Please close the back of a robot's wrist, where a motor and its plugs stick out. Datum: the crossing of the wrist's two axes, x toward the tool, y left, z up.

The casting ends in a flat face at x = −32, about 68 mm wide and 62 mm high, with M3 threads at (y, z) = (29, −14) and (−29, 14). The motor is 40 mm square and ends at x = −57. On its left, plugs stand out to y = 28 between z = −7 and 7, and to y = 26 between z = 7.5 and 16.5. The wrist swings about the y axis inside a fork whose root is 73 mm behind the datum, so nothing may touch there. The cover comes off for the plugs. White finish, 30 a year.

Swing clearance sets the length. The cap ends at x = −61, with a 2.5 mm end wall and 1.5 mm of air behind the motor. Its farthest edge, 28 mm above the axis, is √(61² + 28²) = 67 mm from the pivot, so it passes the fork's root with about 6 mm to spare.

The outside tapers on from the casting. Inside is a 50 × 48 mm room, with a stepped bay on the left that follows the two plugs at 0.5 mm. About 2.5 mm of wall is left there.

The two M3 screws sit close to the sides, so a closed well would leave a sliver of plastic outside. The wells are open sideways instead, with 4 mm under each head.

PA12 powder printing makes the stepped inside without a mould, which 30 a year could not repay. It is painted white.

The model, in build123d:

```python
"""Wrist cover. Its screw wells are open to the sides."""

import math
from bisect import bisect
from functools import cache
from itertools import accumulate
from typing import NamedTuple
from build123d import *

UP = (Align.CENTER, Align.CENTER, Align.MIN)
DOWN = (Align.CENTER, Align.CENTER, Align.MAX)
X = Vector(1, 0, 0)
Y = Vector(0, 1, 0)
FAR = 500  # past any piece that is cut with it
PITCH = {2.5: 0.45, 3: 0.5, 4: 0.7, 5: 0.8, 6: 1, 8: 1.25, 10: 1.5, 22: 1}  # metric coarse, and the fine thread of a push button
CLEAR = {2.5: 2.9, 3: 3.4, 4: 4.5, 5: 5.5, 6: 6.6, 8: 9, 10: 11}  # clearance holes
CORE = {2.5: 2.05, 3: 2.5, 4: 3.3, 5: 4.2, 6: 5, 8: 6.8, 10: 8.5}  # tap drills


def back(x):
    """The face at x that looks along -x, spots as (-y, z)."""
    return Plane((x, 0, 0), -Y, -X)


class Holes(NamedTuple):
    """Round cuts into a face. how: drill, tap, ream, spot (flat bottom), mill, bore (H7) or laser. above: how far the metal stands over the face. lead: the chamfer at its mouth."""
    what: str
    how: str
    face: Plane
    spots: list
    d: float
    depth: float
    above: float = 0
    through: bool = False
    lead: float = 0


def clear(what, face, spots, thread, depth, how="drill"):
    return Holes(what, how, face, spots, CLEAR[thread], depth, through=True)


DRAFT = 1.5
SLOPE = math.tan(math.radians(DRAFT))
COVER_WALL = 2.5
COVER_SEAT = 4  # plastic under a cover screw's head


class Servo(NamedTuple):
    """An AC servo motor with brake and absolute encoder. Its face lies on z = 0, the shaft points up."""
    watts: int
    torque: float
    frame: float
    length: float
    pilot: float
    pcd: float
    count: int
    screw: float
    shaft: float
    reach: float
    key: float
    grams: tuple


SERVO_50 = Servo(50, 0.16, 40, 75, 30, 46, 2, 4, 8, 25, 2, (220, 60, 170, 40))
SERVO_FLAT = (4, -8, 17)  # the encoder's flat for both sockets: so far under the frame's side; from, to across it


class Plug(NamedTuple):
    """A keyed, latching connector. Power and signals never share one: the four power contacts stand 5 apart in a shell of their own."""
    shell: tuple  # of the motor's socket: long, wide, high
    housing: tuple  # of the angle plug on it
    across: float  # its place on the encoder's flat
    in_line: tuple  # the straight plug of the wrist's harness: high, wide, how far it goes in
    beside: float  # its sockets' place across the bracket in the elbow
    poles: str


PLUGS = {"power": Plug((11, 10, 6), (17, 14, 12), 0, (9, 9, 8), 7.2, "4 poles at 5 mm pitch, 250 V 9 A"),
         "signal": Plug((10, 6, 5), (14, 9, 10), 12, (6, 9, 8), -7.2, "8 poles at 2 mm pitch, 30 V 1 A")}
WRIST_ROWS = [(-62, 31, 28, 3.5), (-30, 34, 31, 3.5), (0, 35, 35, 3.2), (30, 36.5, 36.5, 2.4), (57, 37, 37, 2)]
WRIST_TAIL = -32
WRIST_CAP = 4
WRIST_ROOM = (50, 48, 8.5)  # wide, high, corner
J6_WEB = (18, 24)
WRIST_COVER_SCREWS = [(-29, -14), (29, 14)]


def sink(*features):
    """Cuts holes into the part that is being built. A thread stands at its major diameter, with the tap drill's hole beyond it."""
    for f in features:
        with Locations(*[f.face.location * Pos(u, v, f.above) for u, v in f.spots]):
            Cylinder(f.d / 2, f.depth + f.above, align=DOWN, mode=Mode.SUBTRACT)
            if f.how == "tap" and not f.through:
                Cylinder(CORE[f.d] / 2, f.depth + 2 * PITCH[f.d], align=DOWN, mode=Mode.SUBTRACT)
            if f.how == "ream" and not f.through:
                Cylinder(f.d / 2 - 0.1, f.depth + 1, align=DOWN, mode=Mode.SUBTRACT)
            if f.lead:
                Cone(f.d / 2, f.d / 2 + f.lead, f.lead, align=DOWN, mode=Mode.SUBTRACT)


def studs(face, spots, d, length, mode=Mode.ADD):
    """Cylinders that stand on a face."""
    with Locations(*[face.location * Pos(u, v) for u, v in spots]):
        Cylinder(d / 2, length, align=UP, mode=mode)


def block(x0, x1, y0, y1, z0, z1, mode=Mode.ADD):
    with Locations((min(x0, x1), min(y0, y1), min(z0, z1))):
        Box(abs(x1 - x0), abs(y1 - y0), abs(z1 - z0), align=Align.MIN, mode=mode)


def oblong(width, height, radius=0, at=(0, 0), face=Plane.XY):
    with BuildSketch(face) as sketch:
        with Locations(at):
            RectangleRounded(width, height, radius) if radius else Rectangle(width, height)
    return sketch.sketch


def section(x, y0, y1, z0, z1, n, slope):
    y, half, edges = (y0 + y1) / 2, (y1 - y0) / 2, []
    for high in (z1, z0):
        lean = min(slope * abs(high), 0.6 * half)
        turns = [k * math.pi / 200 for k in range(201)]
        rise = [abs(math.sin(t)) ** (2 / n) if 0 < k < 200 else 0 for k, t in enumerate(turns)]
        fine = [(x, y + (half - lean * r) * math.copysign(abs(math.cos(t)) ** (2 / n), math.cos(t)), high * r) for t, r in zip(turns, rise)]
        run = [0, *accumulate(math.dist(a, b) for a, b in zip(fine, fine[1:]))]
        spots = [(bisect(run, s := run[-1] * k / 12) - 1, s) for k in range(1, 12)]
        points = [fine[0], *(tuple(a + (b - a) * (s - run[i]) / (run[i + 1] - run[i]) for a, b in zip(fine[i], fine[i + 1])) for i, s in spots), fine[-1]]
        ways = [Vector(0, -lean, way * high).normalized() * (run[-1] / 12) for way in (1, -1)]
        edges.append(Edge.make_spline([Vector(p) for p in points], ways, parameters=list(range(13)), scale=False))
    return Wire(edges)


def rounded(row, depth, edge):
    """Rows that close an end over depth: a barrel about y whose side edges have the radius edge."""
    x, y0, y1, z0, z1, n = row
    rows = []
    for f in (0.06, 0.14, 0.22, 0.3, 0.4, 0.5, 0.6, 0.7, 0.8, 0.87, 0.93, 0.97, 0.99, 1):
        t = abs(depth) * (1 - math.sqrt(1 - f * f))
        inset = edge - math.sqrt(edge ** 2 - max(edge - t, 0) ** 2)
        rows.append((x + math.copysign(t, depth), y0 + inset, y1 - inset, z0 * f, z1 * f, n))
    return rows


def even(rows, count):
    """Rows at even steps, on curves that pass through the given ones and never overshoot them."""
    steps = [math.hypot(b[0] - a[0], max(abs(v - u) for u, v in zip(a[1:5], b[1:5]))) for a, b in zip(rows, rows[1:])]
    rates = [[(v - u) / h for u, v in zip(a, b)] for a, b, h in zip(rows, rows[1:], steps)]
    slopes = [rates[0], *([2 * p * q / (p + q) if p * q > 0 else 0 for p, q in zip(a, b)] for a, b in zip(rates, rates[1:])), rates[-1]]
    out = []
    for i in range(count):
        s, k = i * sum(steps) / (count - 1), 0
        while k < len(steps) - 1 and s > steps[k]:
            s, k = s - steps[k], k + 1
        t, h = s / steps[k], steps[k]
        out.append([(1 + 2 * t) * (1 - t) ** 2 * a + t * (1 - t) ** 2 * h * p + t * t * (3 - 2 * t) * b + t * t * (t - 1) * h * q for a, b, p, q in zip(rows[k], rows[k + 1], slopes[k], slopes[k + 1])])
    return out


def sculpted(rows, at, wall=0, start=None, end=None, count=26):
    """A smooth solid along the plane's x. start, end: (depth, edge) closes that end. With wall: the room inside."""
    if wall:
        near = [(rows[max(k - 1, 0)], rows[min(k + 1, len(rows) - 1)]) for k in range(len(rows))]
        rows = [(r[0], *(r[i] + wall * math.hypot(1, (b[i] - a[i]) / (b[0] - a[0])) * (1 if i % 2 else -1) for i in range(1, 5)), r[5]) for r, (a, b) in zip(rows, near)]
    if start:
        rows = rounded((rows[0][0] + wall, *rows[0][1:]), start[0] - wall, start[1] - wall) + rows[1:]
    if end:
        rows = rows[:-1] + rounded((rows[-1][0] - wall, *rows[-1][1:]), wall - end[0], end[1] - wall)[::-1]
    rows = even(rows, count)
    near = [(rows[max(k - 1, 0)], rows[min(k + 1, count - 1)]) for k in range(count)]
    steep = [min(math.hypot(1, max(abs(b[1] - a[1]), abs(b[2] - a[2])) / (b[0] - a[0])), 4) for a, b in near]
    return Solid.make_loft([at * section(*r, SLOPE * s) for r, s in zip(rows, steep)])


def centred(rows):
    return [(x, -y, y, -z, z, n) for x, y, z, n in rows]


@cache
def wrist_skin(wall=0):
    return sculpted(centred(WRIST_ROWS), Plane.XY, wall, count=12)


def wrist_room(floor=J6_WEB[0]):
    with BuildPart() as room:
        extrude(oblong(*WRIST_ROOM, face=back(floor)), floor - WRIST_TAIL + 30)
    return room.part


def well(thread):
    return 2 * thread + 0.5


def cover(skin, room, bounds, face, screws, thread):
    """The skin within bounds, hollow, with a sunk well for each screw."""
    with BuildPart() as hollow:
        add(room)
        studs(face.offset(-5), screws, well(thread) + 4, 90, Mode.SUBTRACT)
    with BuildPart() as shell:
        add(skin)
        block(*bounds, Mode.INTERSECT)
        add(hollow.part, mode=Mode.SUBTRACT)
        studs(face.offset(COVER_SEAT), screws, well(thread), 90, Mode.SUBTRACT)
        sink(clear("screws", face.offset(COVER_SEAT), screws, thread, COVER_SEAT))
    return shell.part


end = J6_WEB[0] - SERVO_50.length - WRIST_CAP
with BuildPart() as room:
    add(wrist_room(WRIST_TAIL + 6))
    for plug in PLUGS.values():
        half, reach = plug.housing[1] / 2 + 0.5, SERVO_50.frame / 2 - SERVO_FLAT[0] + plug.housing[2] + 0.5
        block(WRIST_TAIL - 30, WRIST_TAIL + 6, 0, reach, plug.across - half, plug.across + half)
    block(-FAR, end + COVER_WALL, -FAR, FAR, -FAR, FAR, Mode.SUBTRACT)
with BuildPart() as cap:
    add(cover(wrist_skin(), room.part, (end, WRIST_TAIL, -FAR, FAR, -FAR, FAR), back(WRIST_TAIL), WRIST_COVER_SCREWS, 3))
    for u, v in WRIST_COVER_SCREWS:
        block(-FAR, WRIST_TAIL - COVER_SEAT, -u, -2 * u, v - well(3) / 2, v + well(3) / 2, Mode.SUBTRACT)

result = cap.part
```
